- Job: carry a replaceable rubber suction cup on a robot's vacuum holder and pass the air. 20,000 a year.
- Datum: z = 0 is the holder's flat seat, 15 mm across; the cup is on the +z side.
- Holder: G1/8 female port, 8 mm deep. The user seals the thread.
- Air may come instead through an M5 male nipple, up to 6 mm long, entering on the axis from -z.
- Cup: its 11 mm neck ends at z = 4 and needs a flat rest there. From that end its bore tapers from 5.8 mm to 4.8 mm over the first 1 mm, then is 4.8 mm to a depth of 4.5 mm, then 7.2 mm for another 2.6 mm.
- The cup must seal, hold against 14 N, and come off and go on by hand.
- Work sucked into the cup can come down to z = 11.5.
- Clear air passage: 3 mm or more.
- Tightened to 3 N m with a 14 mm spanner.
- Damp, oily air; 4 g at most.

The 4 g limit settles the metal: at about 1.03 cm³ this shape weighs 2.8 g in 6061-T6 aluminium and 8.1 g in steel. Nickel plating guards it against damp.

It is turned from 14 mm hexagon bar, so the spanner flats come with the stock. The hexagon is 4 mm thick and its far face is the neck's rest.

- **Stud:** 7.5 mm long, to clear the port's bottom by 0.5 mm. A relief lets the shoulder seat. With the M5 thread inside, 34.5 mm² remains there, and 3 N m gives about 70 MPa, well below yield.
- **Spigot:** a 5.5 mm shank stretches the 4.8 mm bore by 15% and seals. A 7 mm head with a square back sits behind the bore's step.
- **Lead-in:** 30° a side down to 4.8 mm, which enters the 5.8 mm mouth freely. The head ends at z = 10.8, clear of the work.
- **Passage:** 3.5 mm, leaving 1 mm of wall in the shank.

The part in FreeCAD (millimetres):

```python
"""Fitting."""

import math
import FreeCAD as App
import Part
from FreeCAD import Vector

STUD_D = 9.728  # G1/8 A, ISO 228-1; the user's sealant or washer seals it in the holder
STUD_MINOR_D = 8.566
STUD_PITCH = 25.4 / 28
THREAD_ANGLE = 55
THREAD_ROOT_W = 0.15
STUD_L = 7.5
STUD_CHAMFER = 0.7
RELIEF_D = 8.3  # thread relief at the shoulder
RELIEF_W = 1.6
HEX_AF = 14  # spanner size, ISO 272
HEX_T = 4
HEX_CORNER_D = 15.5  # the corners are turned off to narrow lands
HEX_FACE_D = 13.8
HEX_CHAMFER_ANGLE = 35
SHANK_D = 5.5  # spigot
SHANK_L = 4.5
SHANK_ROOT_R = 0.3
HEAD_D = 7  # the head catches behind the step in the neck
HEAD_L = 2.3  # it ends inside the neck, clear of round work that the vacuum draws into the throat
HEAD_LAND = 0.4
HEAD_R = 0.2  # no sharp edge lies against the rubber
HEAD_ANGLE = 30  # a side: the wetted neck slides up this lead-in without rolling inward
BORE_D = 3.5  # air passage
PORT_D = 5  # M5 x 0.8 port in the stud, ISO 261
PORT_PITCH = 0.8
PORT_L = 7  # of full thread
PORT_CHAMFER = 0.2
DRILL_POINT = 140
HEX_CHAMFER_L = (HEX_CORNER_D - HEX_FACE_D) / 2 * math.tan(math.radians(HEX_CHAMFER_ANGLE))
RELIEF_FLANK = (STUD_D - RELIEF_D) / 2
SPIGOT_END = HEX_T + SHANK_L + HEAD_L
HEAD_TIP_D = HEAD_D - 2 * (HEAD_L - HEAD_LAND) * math.tan(math.radians(HEAD_ANGLE))
PORT_DRILL_D = PORT_D - PORT_PITCH
PORT_TAP_L = PORT_L + 1.5 * PORT_PITCH  # with the tap's lead
PORT_DRILL_L = PORT_TAP_L + 2 * PORT_PITCH


def ring(piece, d, z):
    """The round edge of diameter d at height z."""
    return [e for e in piece.Edges if isinstance(e.Curve, Part.Circle)
            and abs(e.Curve.Radius - d / 2) < 1e-4 and abs(e.Curve.Center.z - z) < 1e-4][0]


def profile(points, z=0):
    """The face in the XZ plane with these (x, z) corners, raised by z."""
    corners = [Vector(px, 0, pz + z) for px, pz in points]
    return Part.Face(Part.makePolygon(corners + corners[:1]))


def turned(points, z=0):
    """The profile, revolved about the Z axis."""
    return profile(points, z).revolve(Vector(0, 0, 0), Vector(0, 0, 1), 360)


def thread_groove():
    """One right-handed turn of the stud's groove, from z = 0."""
    root, mouth = STUD_MINOR_D / 2, STUD_D / 2 + THREAD_ROOT_W
    mouth_w = THREAD_ROOT_W + 2 * (mouth - root) * math.tan(math.radians(THREAD_ANGLE / 2))
    path = Part.Wire(Part.makeHelix(STUD_PITCH, STUD_PITCH, root).Edges)
    section = profile([(root, -THREAD_ROOT_W / 2), (mouth, -mouth_w / 2), (mouth, mouth_w / 2), (root, THREAD_ROOT_W / 2)])
    return path.makePipeShell([section.OuterWire], True, True)


groove = thread_groove()
drill_cone = (PORT_DRILL_D - BORE_D) / 2 / math.tan(math.radians(DRILL_POINT / 2))

# Hexagon, with turned corners and a chamfer on each side
corner_r = HEX_AF / 2 / math.cos(math.radians(30))
corners = [Vector(corner_r * math.cos(math.radians(60 * i)), corner_r * math.sin(math.radians(60 * i)), 0) for i in range(6)]
hexagon = Part.Face(Part.makePolygon(corners + corners[:1])).extrude(Vector(0, 0, HEX_T))
blank = turned([
    (0, 0), (HEX_FACE_D / 2, 0), (HEX_CORNER_D / 2, HEX_CHAMFER_L),
    (HEX_CORNER_D / 2, HEX_T - HEX_CHAMFER_L), (HEX_FACE_D / 2, HEX_T), (0, HEX_T)])
# The seam goes to a flat, so that it splits no corner land
fitting = hexagon.common(blank.rotated(Vector(0, 0, 0), Vector(0, 0, 1), 90))

# Stud, with its lead-in and relief
fitting = fitting.fuse(turned([
    (0, -STUD_L), (STUD_D / 2 - STUD_CHAMFER, -STUD_L), (STUD_D / 2, STUD_CHAMFER - STUD_L),
    (STUD_D / 2, -RELIEF_W - RELIEF_FLANK), (RELIEF_D / 2, -RELIEF_W), (RELIEF_D / 2, 0), (0, 0)]))

# Spigot and its head
fitting = fitting.fuse(turned([
    (0, 0), (SHANK_D / 2, 0), (SHANK_D / 2, SHANK_L), (HEAD_D / 2, SHANK_L),
    (HEAD_D / 2, SHANK_L + HEAD_LAND), (HEAD_TIP_D / 2, SHANK_L + HEAD_L), (0, SHANK_L + HEAD_L)], HEX_T))
fitting = fitting.makeFillet(SHANK_ROOT_R, [ring(fitting, SHANK_D, HEX_T)])
fitting = fitting.makeFillet(HEAD_R, [ring(fitting, HEAD_D, HEX_T + SHANK_L), ring(fitting, HEAD_TIP_D, SPIGOT_END)])

# M5 port and air passage
fitting = fitting.cut(turned([
    (0, 0), (PORT_D / 2, 0), (PORT_D / 2, PORT_TAP_L), (PORT_DRILL_D / 2, PORT_TAP_L), (PORT_DRILL_D / 2, PORT_DRILL_L),
    (BORE_D / 2, PORT_DRILL_L + drill_cone), (BORE_D / 2, STUD_L + SPIGOT_END), (0, STUD_L + SPIGOT_END)], -STUD_L))
fitting = fitting.makeChamfer(PORT_CHAMFER, [ring(fitting, PORT_D, -STUD_L)])

# G1/8 A thread, from before the stud's end into the relief
for turn in range(-1, math.ceil((STUD_L - RELIEF_W) / STUD_PITCH)):
    fitting = fitting.cut(groove.translated(Vector(0, 0, turn * STUD_PITCH - STUD_L)))

result = fitting
Part.show(result)
```
